Design the floor of a 57 kg indoor robot; 2,000 a year. Datum: body axis, y along travel; underside 100 mm above the floor, inside a skirt of 246 inner radius.

Below: casters at (±137, ±120) and (0, ±176), M5 on 52 × 36, up to 280 N each; wheel cradle, M5 on 180 × 142; skirt spacers, M5 at (±200, ±97).

Above: M6 pillars at (±175, -106), (±115, 72), (±112, 170); battery fixings, M5 at (±135, -160.5), (±60, 3), (±136, -106), (±136, -78); driver, M4 on 140 × 82 about (0, 64); board, M3 on 168 × 80 about (0, 162), also (0, 202), (13.5, 142).

Passing through: tyres 165 × 42 at x ±190; sliders 100 long, x 126 to 152; axle ends at x 125, their leads rising as far in as x 80, then through 20 mm grommets at (±94, 38). Contact blocks, 66 wide, hang at y ±226 to ±234, M5 at (±24, ±211); behind the one at +y, terminals and leads reach in to y 215.

Nearly everything here is screwed to one flat sheet, so I laser cut it from 5 mm mild steel and tap the threads straight into it. Five millimetres gives an M5 six turns, and no nuts are needed between casters and battery.

The worst bending is at the caster at (0, -176). It stands 70 mm outside the line of its two pillars, which are 350 mm apart. The next pair, 178 mm further in, holds the plate up, so the first two carry 280 × 248 / 178 = 390 N. That bends the plate with at most 390 × 350 / 4 = 34,100 N mm. The section there, from contact notch to the central window, is 101 mm wide, so the bending stress is at most 81 MPa, about a third of the steel's yield of 235.

The radius of 244 leaves 2 mm to the skirt. Each wheel opening starts 6 mm inside the tyre and is 180 long, which leaves 7.5 at each end. It narrows to 108 round the slider, then to a slot 20 wide as far as x 80, where the lead rises. Two notches take the contact blocks with 4 mm at each side. A 140 × 80 window lightens the plate. Apart from the window's, corners have a 3 mm radius.

The model, in CadQuery:

```python
"""Base plate. The chassis: casters and cradle hang under it, battery and drive electrics lie on it, and its rim backs the skirt."""

import cadquery as cq

BASE_Z, BASE_T = 100, 5
BASE_TOP = BASE_Z + BASE_T
BRACKET_W = 18
BRACKET_T = 2
BRACKET_HOLE = 15
SKIRT_DROP = 60
HEM_Z = BASE_Z - SKIRT_DROP - BRACKET_T
SKIRT_BOSSES = [(x, -112, HEM_Z + BRACKET_HOLE) for x in (-200, 200)]
BLOCK_Y = 234
WHEEL_W = 42
WHEEL_X = 190
AXLE_END = 125
SLIDER = (25, 100, 100)
CRADLE_HOLES = (180, 142)
CASTER_HOLES = (52, 36)
CASTERS = [(-137, -120), (0, -176), (137, -120)]  # those at -y; both() adds the other three
BASE_PLATE_R = 244
COLUMNS = [(side * x, y) for x, y in ((175, -106), (115, 72), (112, 170)) for side in (-1, 1)]
WHEEL_ROOM, MOTOR_WAY, MOTOR_WAY_AT = 90, 20, (94, 38)
LEAD_NOTCH_X = 80
LEAD_NOTCH_W = 20
BATTERY = (240, 160, 80)
BATTERY_Y = -92
STRAP_SCREWS = (272, 28)
BATTERY_BAR = (270, 28)
BATTERY_PAD = (40, 24, 5)
BATTERY_STOP_X = 60
BATTERY_FACE = BATTERY_Y - BATTERY[1] / 2
BATTERY_BAR_Y = BATTERY_FACE - 0.7 * BATTERY_PAD[2]
DRIVER_HOLES = (140, 82, (0, 64))
POWER_HOLES = (168, 80, (0, 162))
POWER_PROPS = [(0, 40), (13.5, -20)]
BLOCK = (66, 8, 106)


def both(points):
    """These points and their twins, half a turn round the body axis."""
    return list(points) + [(-x, -y) for x, y in points]


def grid(width, depth, centre=(0, 0)):
    """The four corners of a hole pattern."""
    return [(centre[0] + i * width / 2, centre[1] + k * depth / 2) for i in (-1, 1) for k in (-1, 1)]


def feet(fixings):
    """Where the brackets behind these screws are fixed to their plate."""
    return [(x, y + BRACKET_HOLE) for x, y, _ in fixings]


CASTER_SCREWS = [p for at in both(CASTERS) for p in grid(*CASTER_HOLES, at)]
CRADLE_SCREWS = grid(*CRADLE_HOLES)
MOTOR_WAYS = [(side * MOTOR_WAY_AT[0], MOTOR_WAY_AT[1]) for side in (-1, 1)]
BLOCK_FIXINGS = [(side * (BLOCK[0] - BRACKET_W) / 2, BLOCK[1] - BLOCK_Y, BASE_Z - BRACKET_HOLE) for side in (-1, 1)]
BATTERY_FIXINGS = [(side * BATTERY_BAR[0] / 2, BATTERY_BAR_Y, BASE_TOP + BRACKET_HOLE) for side in (-1, 1)]
BATTERY_STOPS = [(side * BATTERY_STOP_X, BATTERY_FACE + BATTERY[1], BASE_TOP + BRACKET_HOLE) for side in (-1, 1)]
HEM_SCREWS, BLOCK_FEET = both(feet(SKIRT_BOSSES)), both(feet(BLOCK_FIXINGS))
BATTERY_FEET = feet(BATTERY_FIXINGS + BATTERY_STOPS) + grid(*STRAP_SCREWS, (0, BATTERY_Y))
POWER_POSTS = grid(*POWER_HOLES) + [(x, y + POWER_HOLES[2][1]) for x, y in POWER_PROPS]

wheel, axle, seat, far = WHEEL_X - WHEEL_W / 2 - 6, AXLE_END - 3, BLOCK_Y - BLOCK[1], BASE_PLATE_R + 10
corners = [(far, WHEEL_ROOM), (wheel, WHEEL_ROOM), (wheel, SLIDER[1] / 2 + 4), (axle, SLIDER[1] / 2 + 4), (axle, LEAD_NOTCH_W / 2), (LEAD_NOTCH_X, LEAD_NOTCH_W / 2)]
notch = [(BLOCK[0] / 2 + 4, far), (BLOCK[0] / 2 + 4, seat), (13, seat), (13, seat - 13)]

plate = cq.Workplane("XY").circle(BASE_PLATE_R).extrude(BASE_T)
for side in (-1, 1):
    room_outline = [(side * x, k * y) for k in (1, -1) for x, y in corners[::k]]
    notch_outline = [(k * x, side * y) for k in (1, -1) for x, y in notch[::k]]
    plate = plate.cut(cq.Workplane("XY").polyline(room_outline).close().extrude(BASE_T))
    plate = plate.cut(cq.Workplane("XY").polyline(notch_outline).close().extrude(BASE_T))
plate = plate.edges("|Z").fillet(3)

window = cq.Workplane("XY").center(0, BATTERY_Y + 20).rect(140, 80).extrude(BASE_T).edges("|Z").fillet(15)

# Tapped holes are drawn at the thread's diameter.
result = (
    plate.cut(window)
    .faces(">Z").workplane(origin=(0, 0, 0))
    .pushPoints(MOTOR_WAYS).hole(MOTOR_WAY)
    .pushPoints(COLUMNS).hole(6)
    .pushPoints(CASTER_SCREWS + CRADLE_SCREWS + BLOCK_FEET + BATTERY_FEET + HEM_SCREWS).hole(5)
    .pushPoints(grid(*DRIVER_HOLES)).hole(4)
    .pushPoints(POWER_POSTS).hole(3)
)
```
